The top roll of a ring bender is driven by a chain through a friction limiter. Design the driven chain wheel, which the limiter grips.

- Chain: ISO 606 10B-1, pitch 15.875 mm, roller 10.16 mm, 9.65 mm between the inner plates. The driving sprocket has 16 teeth and turns at 35 rpm.
- The top roll should turn at 20.7 rpm, within 1%, to match the other rolls' surface speed.
- The limiter's bush is 57.9 mm across and its linings 88 mm. They press on both sides of the wheel, which must be flat there, 9 mm thick, and free to slip round the bush.
- It slips at 180 N m, in either direction.
- The hood is 100 mm above the shaft's centre.
- Oiled by hand now and then; the linings must stay dry.
- Yearly number: 150.

The speed settles the tooth count: 16 × 35/20.7 = 27.05, so 27 teeth, giving 20.74 rpm. One tooth more or less would be about 4% off. The wheel is then 144 mm across and fits under the hood with its chain.

At the slipping torque the chain pulls 180/0.0684 = 2.6 kN, which a plain plate of C45 carries. It has no hub, as the linings need both faces flat. The 9 mm plate fits between the chain's inner plates, and the teeth are bevelled to 6.6 mm at the tips so that they enter easily. The 58 mm bore turns on the bush with 0.1 mm play, and its edges are chamfered.

The blank is turned, then screwed to a fixture while the teeth are milled. Four 6.6 mm holes serve for that. They lie 53.7 mm from the centre, outside the linings and with 6 mm of steel left below the tooth roots.

The part in build123d (millimetres):

```python
"""Large sprocket. A plate wheel that slips between the limiter's linings; it is screwed down by its four holes while the teeth are cut."""

import math
from build123d import *

def sin(degrees):
    return math.sin(math.radians(degrees))


def cos(degrees):
    return math.cos(math.radians(degrees))


RIGHT = (1, 0, 0)
REAR = (0, 1, 0)
UP = (0, 0, 1)
ORIGIN = (0, 0, 0)
SIDES = (1, -1)
CUT = Mode.SUBTRACT
LINK = 15.875
CHAIN_ROLLER = 10.16
LARGE_TEETH = 27
SPROCKET_T = 9
FIXTURE_HOLE = 6.6
FIXTURE_HOLES = [(a * 38, b * 38) for a in SIDES for b in SIDES]
LIMITER_BUSH = 58


def at(point, axis=UP, x_dir=None):
    """The place at a point whose z runs along axis."""
    return Location(Plane(origin=point, x_dir=x_dir or (UP if abs(Vector(axis).Z) < 1e-6 else RIGHT if abs(Vector(axis).X) < 1e-6 else REAR), z_dir=axis))


def outline(points, plane=Plane.XZ):
    """A polygon; on Plane.XZ it is a half section to revolve about z."""
    with BuildSketch(plane) as sketch:
        Polygon(*points, align=None)
    return sketch.sketch


def holes(starts, along, *section):
    """Holes of one half section, (diameter, depth) from the mouth inward."""
    face = Face(Wire.make_polygon([ORIGIN, *((d / 2, 0, z) for d, z in section)]))
    with Locations(*[at(start, along) for start in starts]):
        add(Solid.revolve(face, 360, Axis.Z), mode=CUT)


def bore(starts, along, d, depth):
    holes(starts, along, (d, 0), (d, depth), (0, depth))


def polar(radius, degrees):
    return Vector(radius * cos(degrees), radius * sin(degrees))


def sprocket_radius(teeth):
    return LINK / 2 / sin(180 / teeth)


def sprocket_tip(teeth):
    return round(2 * sprocket_radius(teeth) + 7)


def sprocket_gap(teeth):
    """Half of an ISO 606 tooth gap on +x: the flank's outer end, its heel on the roller's seat, and the root."""
    centre, seat = Vector(sprocket_radius(teeth), 0), 0.505 * CHAIN_ROLLER
    heel = centre + polar(seat, 118)
    return heel + polar(8, 28), heel, centre - Vector(seat, 0)


def toothed_rim(teeth):
    """A sprocket's plate, with the teeth thinned to enter the chain; one tooth is on +x."""
    tip, (toe, heel, root) = sprocket_tip(teeth) / 2, sprocket_gap(teeth)
    revolve(outline([(0, 0), (tip - 4, 0), (tip, 1.2), (tip, SPROCKET_T - 1.2), (tip - 4, SPROCKET_T), (0, SPROCKET_T)]), Axis.Z)
    with BuildSketch() as gap:
        with BuildLine():
            ThreePointArc(heel, root, (heel.X, -heel.Y))
            Polyline(heel, toe, (toe.X, -toe.Y), (heel.X, -heel.Y))
        make_face()
    with BuildSketch() as gaps:
        with PolarLocations(0, teeth, 180 / teeth):
            add(gap.sketch)
    extrude(gaps.sketch, SPROCKET_T, dir=UP, mode=CUT)


with BuildPart() as part:
    toothed_rim(LARGE_TEETH)
    holes([ORIGIN], UP, (LIMITER_BUSH + 1, 0), (LIMITER_BUSH, 0.5), (LIMITER_BUSH, SPROCKET_T - 0.5), (LIMITER_BUSH + 1, SPROCKET_T), (0, SPROCKET_T))
    bore([(x, y, 0) for x, y in FIXTURE_HOLES], UP, FIXTURE_HOLE, SPROCKET_T)

result = part.part
```
